Please design the one fastening on the front of a hand-carried tackle case. It turns on the lid and grips the tray. One thumb must work it with at most 30 N, and it must stay open by itself while the lid is lowered.

Origin: middle of the pivot axis, case shut, y rearward, z up.

- **Pivots:** 3 mm pins on the lid, free from x ±89.7 to ±94.9.
- **Lid:** front face at y 3.8, top at z 4.6. A shelf below the axis reaches y -0.7, top at z -3.3.
- **Tray lip:** along the whole front, outer face y -4.0, 1.5 thick, lower edge z -10.3, with a lead-in chamfer outside.
- **Corner blocks:** beyond the pins, front at y -5.4; they shield the latch in a fall, so stay close to them.

A 50 N pull on the lid puts 25 N on each pivot. It stays shut for months, at -10 to 50 °C, in salt spray. 200,000 a year; tool slides may come only from outside.

The latch stays under tension for months, so I choose acetal, which relaxes less than polypropylene. It must be a UV-stabilised grade, as plain acetal chalks and cracks in the sun. It is injection moulded as one flap, 187 mm long with a 1.8 mm wall.

Two hooks, 26 mm long and 125 mm apart, reach under the tray lip. Their seats lie at z -10.0, 0.3 mm above the lip's edge, so they stay drawn. A 0.45 mm barb with a sloping back holds them and lets a finger cam them off. They bear nearly 3 mm ahead of the axis, so a pull on the lid turns the flap shut. At 25 N a hook sees about 25 x 2.4 / 9.75 = 6 MPa.

The ears snap over the pins through a 2.6 mm mouth that opens downward, away from the load. Their 2.88 mm seats grip the pins, and that friction holds the flap open.

Short ribs stop it against the lip, and a shoulder on each ear stops it when open. The face stands 1.6 mm beyond the corner blocks. A slide at each end forms seats and barbs.

CAD program (FreeCAD, mm):

```python
"""Latch."""

import FreeCAD as App
import Part
from FreeCAD import Vector
from math import radians, sqrt, tan

DRAFT = 1
LEDGE_Z = 29
CATCH_Z = 23.5
BAR_D = 3
PIVOT_Z = 4.8
LATCH_L, LATCH_WALL, LATCH_IN, LATCH_DROP, LATCH_TOP, FOLD = 187, 1.8, 5.2, 16.8, 3.7, 1.8
BORDER_W, BORDER_H, LIP_H, TOP_T, EAR_W, EAR_R, EAR_DROP = 2.6, 1.1, 2, 1.5, 3, 3.1, 2.2
EAR_SEAT = 2.88
EAR_MOUTH = 2.6
THROAT = 1.2
SHOULDER = 4.6
HOOK_X, HOOK_L, HOOK_T, HOOK_REACH, PATCH_L, PATCH_H = 62.5, 26, 1.5, 5.6, 21, 4.5
HOOK_DRAW, HOOK_TIP, BARB, BARB_AT, BARB_RAMP = 0.3, 0.5, 0.45, 3.3, 1.3
STOP_X, STOP_L, STOP_Z, STOP_T, STOP_H, MIDDLE_L, MIDDLE_H = 81.5, 5, 8, 1.2, 1.2, 10, 0.9
MARK_X, MARK_Z, MARK_D, MARK_DEEP = [-87.5, -29.5, 29.5, 87.5], 11.2, 4.4, 0.2
EAR_X = LATCH_L / 2 - EAR_W
HOOK_Z = CATCH_Z - LEDGE_Z - PIVOT_Z + HOOK_DRAW


def lean(height, angle=DRAFT):
    return height * tan(radians(angle))


def symmetric(right):
    """An outline from its right half, which is listed upward."""
    return [*right, *[(-x, y) for x, y in reversed(right)]]


def polygon_face(points):
    return Part.Face(Part.makePolygon([*points, points[0]]))


def prism_x(outline, start, length):
    """A prism along X from an outline of (y, z) points."""
    return polygon_face([Vector(start, y, z) for y, z in outline]).extrude(Vector(length, 0, 0))


def prism_z(outline, start, height):
    """A prism along Z from an outline of (x, y) points."""
    return polygon_face([Vector(x, y, start) for x, y in outline]).extrude(Vector(0, 0, height))


def edges_along_x(prism, y):
    """The edges of a prism that run along X at the given y."""
    return [
        edge for edge in prism.Edges
        if all(abs(v.Y - y) < 1e-5 for v in edge.Vertexes)
        and abs(edge.Vertexes[0].X - edge.Vertexes[-1].X) > 1e-5
    ]


def ear_seat():
    """The seat of a pivot, with a mouth that opens downward. It is tight on the pivot, so the flap stays where it is put."""
    mouth = symmetric([(BAR_D / 2 + 0.2, -EAR_DROP), (EAR_MOUTH / 2, -THROAT), (EAR_MOUTH / 2, 0)])
    seat = Part.makeCylinder(EAR_SEAT / 2, LATCH_L, Vector(0, 0, 0), Vector(1, 0, 0))
    return seat.fuse(prism_x(mouth, 0, LATCH_L))


def make_hook():
    """It is drawn into the catch, whose nose rests on the back of the barb. It bears ahead of the pivots, so a pull draws it shut."""
    depth = 2 * HOOK_REACH
    plan = prism_z(symmetric([(HOOK_L / 2, 0), (HOOK_L / 2 - lean(depth), depth)]), -HOOK_REACH, 2 * HOOK_REACH)
    hook = prism_x(
        [(0, BARB + 0.1), (0, -HOOK_T), (HOOK_REACH, 0.1 - HOOK_T), (HOOK_REACH, 0.1 + HOOK_TIP - HOOK_T),
         (BARB_AT + 0.2, BARB), (BARB_AT, BARB), (BARB_AT - BARB_RAMP, 0), (STOP_H + BARB, 0), (STOP_H, BARB + 0.05)],
        -HOOK_L, 2 * HOOK_L)
    hook = hook.makeFillet(0.2, edges_along_x(hook, HOOK_REACH))
    return hook.common(plan).translated(Vector(0, -LATCH_IN, HOOK_Z))


def make_rib(length, height):
    """A rib with round ends that stands on the XZ plane and narrows by 5 degrees."""
    end = (length - STOP_T) / 2
    base = STOP_T / 2
    top = base - lean(height, 5)
    bar = prism_x([(0, -base), (0, base), (height, top), (height, -top)], -end, 2 * end)
    half = polygon_face([Vector(end, 0, 0), Vector(end, 0, base), Vector(end, height, top), Vector(end, height, 0)])
    tip = half.revolve(Vector(end, 0, 0), Vector(0, 1, 0), 180)
    return bar.fuse([tip, tip.mirror(Vector(0, 0, 0), Vector(1, 0, 0))]).removeSplitter()


def make_ear():
    outer = -LATCH_IN - LATCH_WALL
    # The inner side leans with the draft; the ear is EAR_W wide at LATCH_TOP ahead of the pivot
    reach = 10
    plan = prism_z(
        [(EAR_X - lean(reach), -reach), (LATCH_L / 2, -reach), (LATCH_L / 2, reach), (EAR_X + lean(reach), reach)],
        -EAR_DROP, 4 * LATCH_IN).translated(Vector(0, -LATCH_TOP, 0))
    # The shoulder stops the open latch against the lid
    foot = Vector(0, sqrt(EAR_R ** 2 - EAR_DROP ** 2), -EAR_DROP)
    crown = Vector(0, 0, EAR_R)
    shoulder = Part.makePolygon([
        crown, Vector(0, 0, LATCH_TOP), Vector(0, -SHOULDER, LATCH_TOP - lean(SHOULDER, 2)),
        Vector(0, outer + 0.5, -EAR_DROP), foot])
    arc = Part.Arc(foot, Vector(0, EAR_R, 0), crown).toShape()
    ear = Part.Face(Part.Wire([*shoulder.Edges, arc])).extrude(Vector(LATCH_L / 2, 0, 0))
    return ear.common(plan).cut(ear_seat())


def make_latch():
    inner, outer, knee = -LATCH_IN, -LATCH_IN - LATCH_WALL, FOLD - lean(LATCH_WALL, 22.5)
    under = LATCH_TOP - TOP_T
    latch = prism_x(
        [(outer, -LATCH_DROP), (inner + LIP_H, -LATCH_DROP), (inner + LIP_H, BORDER_W - LATCH_DROP),
         (inner, BORDER_W - LATCH_DROP), (inner, -FOLD), (inner + FOLD + under, under), (TOP_T / 2, under),
         (TOP_T / 2, LATCH_TOP), (outer + LATCH_TOP + knee, LATCH_TOP), (outer, -knee)],
        -LATCH_L / 2, LATCH_L)
    latch = latch.makeFillet(1, edges_along_x(latch, outer))
    latch = latch.makeFillet(TOP_T / 3, edges_along_x(latch, TOP_T / 2))
    for x in (-LATCH_L / 2, LATCH_L / 2 - BORDER_W):
        border = Part.makeBox(BORDER_W, BORDER_H, LATCH_DROP - EAR_DROP, Vector(x, inner, -LATCH_DROP))
        latch = latch.fuse(border)

    # Two short ribs stop the flap on the catch; the lower one in the middle backs it under the thumb
    for x, length, height in ((-STOP_X, STOP_L, STOP_H), (STOP_X, STOP_L, STOP_H), (0, MIDDLE_L, MIDDLE_H)):
        latch = latch.fuse(make_rib(length, height).translated(Vector(x, inner, -STOP_Z)))

    hook = make_hook()
    for x in (-HOOK_X, HOOK_X):
        latch = latch.fuse(hook.translated(Vector(x, 0, 0)))
    latch = latch.removeSplitter()

    # Tool marks: a patch above each hook, and the ejectors'
    for x in (-HOOK_X, HOOK_X):
        corner = Vector(x - PATCH_L / 2, inner - MARK_DEEP / 2, HOOK_Z + 1)
        latch = latch.cut(Part.makeBox(PATCH_L, MARK_DEEP / 2, PATCH_H, corner))
    rise = (MARK_D / 2 + 0.5) / sqrt(2)
    for y, z, normal in ((inner, -MARK_Z, Vector(0, -1, 0)), (inner + rise, rise - FOLD, Vector(0, -1, 1))):
        for x in MARK_X:
            circle = Part.Circle(Vector(x, y, z), normal, MARK_D / 2).toShape()
            mark = Part.Face(Part.Wire(circle)).extrude(Vector(0, -MARK_DEEP, 0))
            latch = latch.cut(mark)

    ear = make_ear()
    return latch.fuse(ear).fuse(ear.mirror(Vector(0, 0, 0), Vector(1, 0, 0))).removeSplitter()


result = make_latch()
Part.show(result)
```
